Closes the motor end of a slide and carries its ball screw's fixed bearings. Datum: screw axis at the slide body's end face; x outward, z up, mm. The body's room is 34 wide above z -20 and 27.6 from z 7.8 to 13; a trough 15.05 wide, floor z -23, locates by floor and near flank; from x -15 inward it holds the slide's rail, 15 wide. 4.5 holes rise through that floor at x -6, y ±3.8. The belt housing (47 wide, z -30 to 19) starts at x 25; its four M4 screws run to the body at y ±17.5, z -24 and 12. Bearings: two 10 x 26 x 8, back to back, each up to 0.25 narrow; screw shoulder at x 9.8; thrust 1.1 kN either way. Their retainer has 3.4 holes at y ±17. A 22 x 37.6 clamp, holes at x 17, y ±10.5, presses a strip at z 17. 50 yearly.

The bearings must stay clamped even at their narrowest, 15.5 mm for the pair. The 26 mm seat is therefore 15.2 deep, and the retainer always bears on the rings and not on the block. A 20 mm bore passes the screw and leaves a 3 mm shoulder under the outer ring.

A tongue 33 wide enters the body with 0.5 to spare on each side, so the raw walls locate nothing. Under it a key 15 wide stands in the trough, and two M4 threads 8.5 deep draw it down from below.

At 1.1 kN each M3 retainer screw carries 550 N, or about 110 MPa over 5 mm². Their threads are 7 deep.

The block is milled from 6061 and anodised. Seat and outline are cut in one set-up; the key is then zeroed on the bore, because their distance places the screw. A pocket 2 deep in the top takes the strip clamp.

The part in FreeCAD (millimetres):

```python
"""Bearing block. Here X points into the slide body, against the brief's x: the block lies from X -25 to 0, its tongue from 0 to 12."""

import math
import FreeCAD as App
import Part
from FreeCAD import Vector

PITCH = {1.6: 0.35, 2: 0.4, 2.5: 0.45, 3: 0.5, 4: 0.7, 5: 0.8}  # metric coarse threads
CLEARANCE = {2: 2.4, 2.5: 2.9, 3: 3.4, 4: 4.5}  # ISO 273, medium
CORE_EXTRA = 2.5  # pitches drilled past a blind thread
POINT_ANGLE = 140  # of the drills
CORNER = 3.2  # inside corners of small pockets
LEAD_IN = 0.5
XP = Vector(1, 0, 0)
UP = Vector(0, 0, 1)
DOWN = Vector(0, 0, -1)


def point_of(d):
    """Length of a drill's point."""
    return d / 2 / math.tan(math.radians(POINT_ANGLE / 2))


def tapped(d, places, way, depth):
    cutters = []
    for place in places:
        at = Vector(*place)
        pilot = d - PITCH[d]
        deep = depth + CORE_EXTRA * PITCH[d]
        thread = Part.makeCylinder(d / 2, depth, at, way)
        core = Part.makeCylinder(pilot / 2, deep, at, way)
        point = Part.makeCone(pilot / 2, 0, point_of(pilot), at + way * deep, way)
        cutters += [thread, core, point]
    return cutters


def clearance(size, places, way, depth):
    return [Part.makeCylinder(CLEARANCE[size] / 2, depth + 0.2, Vector(*at), way) for at in places]


def both_sides(half):
    """The corners of a symmetric outline, from those of its right half."""
    return half + [(-y, z) for y, z in half[::-1]]


def across(half):
    return (-half, half)


BODY_TOP = 17
RAIL_SEAT = -23
END_SCREWS = [(y, z) for y in across(17.5) for z in (-24, 12)]
RAIL_W = 15
BLOCK_HALF, BLOCK_TOP, BLOCK_LOW = 23.5, 19, -30
BEARING_BLOCK_L = 25
TONGUE_L, TONGUE_HALF, TONGUE_LOW, TONGUE_TOP, TONGUE_TOP_HALF = 12, 16.5, -16.5, 12.4, 8  # clear of the raw walls; a key as wide as the rail stands in the trough
TONGUE_SCREWS = [(TONGUE_L / 2, y) for y in across(3.8)]  # they draw the key down
CLAMP_L = 22
CLAMP_W = 37.6
CLAMP_PLAY = 0.2
CLAMP_SCREWS = [(17, y) for y in across(10.5)]  # from the body's end
THRUST_BEARING = (10, 26, 8, 15.1)  # 7000: bore, outside, width, inner ring
THRUST_PROUD, THRUST_SHOULDER = 0.8, 20  # the pair stands out of its seat at the least width of matched rings too (ISO 492), so that the retainer clamps it
RETAINER_Y = 17
BEARING_BLOCK_HOLES = dict(
    ends=clearance(4, [(-BEARING_BLOCK_L, y, z) for y, z in END_SCREWS], XP, BEARING_BLOCK_L),
    retainer=tapped(3, [(-BEARING_BLOCK_L, y, 0) for y in across(RETAINER_Y)], XP, 7),
    key=tapped(4, [(x, y, RAIL_SEAT) for x, y in TONGUE_SCREWS], UP, 8.5),
    clamp=tapped(3, [(-x, y, BODY_TOP) for x, y in CLAMP_SCREWS], DOWN, 4.8),
)


def end_block(length):
    """An end block with its tongue and the seat of a strip clamp; it runs from the body's end at x = 0 toward -X."""
    block = Part.makeBox(length, 2 * BLOCK_HALF, BLOCK_TOP - BLOCK_LOW, Vector(-length, -BLOCK_HALF, BLOCK_LOW))

    shoulder = TONGUE_TOP - TONGUE_HALF + TONGUE_TOP_HALF
    corners = both_sides([(RAIL_W / 2, RAIL_SEAT), (RAIL_W / 2, TONGUE_LOW), (TONGUE_HALF, TONGUE_LOW), (TONGUE_HALF, shoulder), (TONGUE_TOP_HALF, TONGUE_TOP)])
    points = [Vector(0, y, z) for y, z in corners]
    tongue = Part.Face(Part.makePolygon(points + points[:1])).extrude(Vector(TONGUE_L, 0, 0))
    inside = [
        e for e in tongue.Edges
        if (e.CenterOfMass - Vector(TONGUE_L / 2, math.copysign(RAIL_W / 2, e.CenterOfMass.y), TONGUE_LOW)).Length < 0.001
    ]
    tongue = tongue.makeFillet(CORNER, inside)
    tongue = tongue.makeChamfer(LEAD_IN, [e for e in tongue.Edges if e.CenterOfMass.x > TONGUE_L - 0.001])

    half = CLAMP_W / 2 + CLAMP_PLAY
    reach = CLAMP_L + CLAMP_PLAY
    seat = Part.makeBox(reach + CORNER, 2 * half, BLOCK_TOP - BODY_TOP, Vector(-reach, -half, BODY_TOP))
    upright = [e for e in seat.Edges if abs(e.Vertexes[0].Z - e.Vertexes[-1].Z) > 1]
    seat = seat.makeFillet(CORNER, upright)
    return block.fuse(tongue).removeSplitter().cut(seat)


def bearing_seat(x, d, depth):
    """A bore with a lead-in, from the face at x toward +X."""
    at = Vector(x, 0, 0)
    bore = Part.makeCylinder(d / 2, depth, at, XP)
    lead_in = Part.makeCone(d / 2 + LEAD_IN, d / 2, LEAD_IN, at, XP)
    return [bore, lead_in]


part = end_block(BEARING_BLOCK_L)
for cutter in bearing_seat(-BEARING_BLOCK_L, THRUST_BEARING[1], 2 * THRUST_BEARING[2] - THRUST_PROUD):
    part = part.cut(cutter)
part = part.cut(Part.makeCylinder(THRUST_SHOULDER / 2, BEARING_BLOCK_L + TONGUE_L, Vector(-BEARING_BLOCK_L, 0, 0), XP))
for group in BEARING_BLOCK_HOLES.values():
    for cutter in group:
        part = part.cut(cutter)

result = part.removeSplitter()
Part.show(result)
```
